We need the upright pin of a hand-swung arm's elbow. Heights count from the underside of the fork that holds it. The lower jaw lies from 0 to 25 and is bored 40. The upper jaw lies from 143 to 163 and is bored 48. Between them stands a stack of bearing inner rings, spacer and washers, bored 40 (the spacer 41), from 25 to 140.5. The pin must draw this stack together against the lower jaw, as that sets the bearings' preload.

It goes in from above. A weld loads the joint with 4.0 kN m; the lower bearing's force acts 22 mm from the middle of its jaw. Grease must get from the top to the space below the upper bearing, at about 110. Two per machine, 120 a year.

The jaws' middles lie 140 mm apart, so each holds 4.0 / 0.14 = 29 kN. At 22 mm that bends the pin with 630 N m, or 100 MPa in a 40 mm shank. Heat-treated 42CrMo4 takes this on every weld with plenty to spare.

The top is 48 mm across. Its shoulder lands on the ring stack, and the same diameter fills the upper jaw. The shank ends 2 mm inside the lower jaw, so that the washer bears on the jaw, and steps down to M30 x 1.5, long enough for that washer and two lock nuts. Tightening them clamps the rings. Shank and head are 0.02 under size, so everything slides together by hand.

A 5 mm hole runs 58 mm down from the top and meets a 3 mm cross hole just below the upper bearing. An M6 thread takes the grease nipple, and two small holes take a pin spanner. It is turned between chuck and centre, 187 mm long, and blackened.

The part in build123d (millimetres):

```python
"""Elbow pin. Its shoulder is z = 0, 140.5 above the fork's underside."""

from collections import namedtuple
from build123d import *

DOWN = (0, 0, -1)
LEFT = (0, 1, 0)
LOW = (Align.CENTER, Align.CENTER, Align.MIN)
CUT = Mode.SUBTRACT
PITCH = {3: 0.5, 4: 0.7, 5: 0.8, 6: 1, 8: 1.25, 10: 1.5, 12: 1.75, 16: 2}  # ISO coarse threads
DRILL_POINT = 0.3  # length of a 118 degree point, in diameters
Bore = namedtuple("Bore", "at way d depth through pitch ream flat", defaults=(True, 0, False, False))


def tapped(at, way, thread, depth, through=True, flat=False):
    """A tapped hole; thread is a coarse size, or (diameter, pitch). A flat one has no drill point."""
    d, pitch = thread if isinstance(thread, tuple) else (thread, PITCH[thread])
    return Bore(at, way, d, depth, through, pitch, flat=flat)


def core_of(bore):
    """The tap drill, and how deep it goes."""
    return round(bore.d - bore.pitch, 1), bore.depth + (0 if bore.through else 1.5 if bore.flat else 1.7) * bore.pitch


PLATE_T = 20
Taper = namedtuple("Taper", "bore outside width cup roller rollers angle")
Pivot = namedtuple("Pivot", "hub z height bearing shoulder under")
BEARING_33008 = Taper(40, 68, 22, 18, 6.6, 22, 10.6)
ELBOW = Pivot(hub=80, z=1483, height=114, bearing=BEARING_33008, shoulder=61, under=25)  # a weld puts 41 kN on each bearing, of a static rating of 92
PIN_D = 40
PIN_JOURNAL = 48
PIN_THREAD = 30
PIN_NOSE = 3
PIN_PROUD = 4
PIN_PLAY = 0.02
HUB_GAP = 2
WASHER_T = 4
NUT_T = 7
SUPPORT_T = 2.5
GREASE_DEPTH, SPANNER_HOLE = 58, 5


def facing(at, way, x=None):
    """A place whose z points that way."""
    return Plane(origin=at, x_dir=x, z_dir=way).location


def peg(at, way, d, length, mode=Mode.ADD):
    with Locations(facing(at, way)):
        Cylinder(d / 2, length, align=LOW, mode=mode)


def spin(*points, mode=Mode.ADD):
    """A half section, as (diameter, z), revolved about z."""
    with BuildSketch(Plane.XZ) as half:
        Polygon(*[(d / 2, z) for d, z in points], align=None)
    revolve(half.sketch, axis=Axis.Z, mode=mode)


def drill(bores):
    for bore in bores:
        d, depth = core_of(bore) if bore.pitch else (bore.d, bore.depth)
        peg(bore.at, bore.way, bore.d, bore.depth, CUT)
        if not bore.through:
            with Locations(facing(bore.at, bore.way)):
                Cylinder(d / 2, depth, align=LOW, mode=CUT)
                if not bore.flat:
                    with Locations((0, 0, depth)):
                        Cone(d / 2, 0, DRILL_POINT * d, align=LOW, mode=CUT)


PIN_INSET = SUPPORT_T - HUB_GAP  # from a hub's end to the pin's shoulder, or to the support washer


def pin_lengths(pivot):
    """From the pin's shoulder: up to its top, down to the end of the shank, and down to the end of the thread."""
    under = pivot.height - PIN_INSET + HUB_GAP + pivot.under
    return SUPPORT_T + PLATE_T + PIN_PROUD, under - 2, under + WASHER_T + 2 * NUT_T + 2


def pin_holes(pivot):
    top = pin_lengths(pivot)[0]
    return [Bore((0, 0, top), DOWN, 5, GREASE_DEPTH, False), tapped((0, 0, top), DOWN, 6, 8), Bore((0, -PIN_D / 2, top - GREASE_DEPTH + 1.5), LEFT, 3, PIN_D / 2),
            *[Bore((x, 0, top), DOWN, SPANNER_HOLE, 5, False) for x in (6 - PIN_JOURNAL / 2, PIN_JOURNAL / 2 - 6)]]


pivot = ELBOW

top, shank, end = pin_lengths(pivot)
journal, d, thread = PIN_JOURNAL - PIN_PLAY, PIN_D - PIN_PLAY, PIN_THREAD
with BuildPart() as stud:
    spin((0, top), (journal - 2, top), (journal, top - 1), (journal, 2), (journal - 2, 0), (d, 0), (d, PIN_NOSE - shank),
         (d - PIN_NOSE, -shank), (thread - 2.4, -shank), (thread - 2.4, -shank - 4), (thread, -shank - 4), (thread, 1.2 - end), (thread - 2.4, -end), (0, -end))
    drill(pin_holes(pivot))

result = stud.part
```
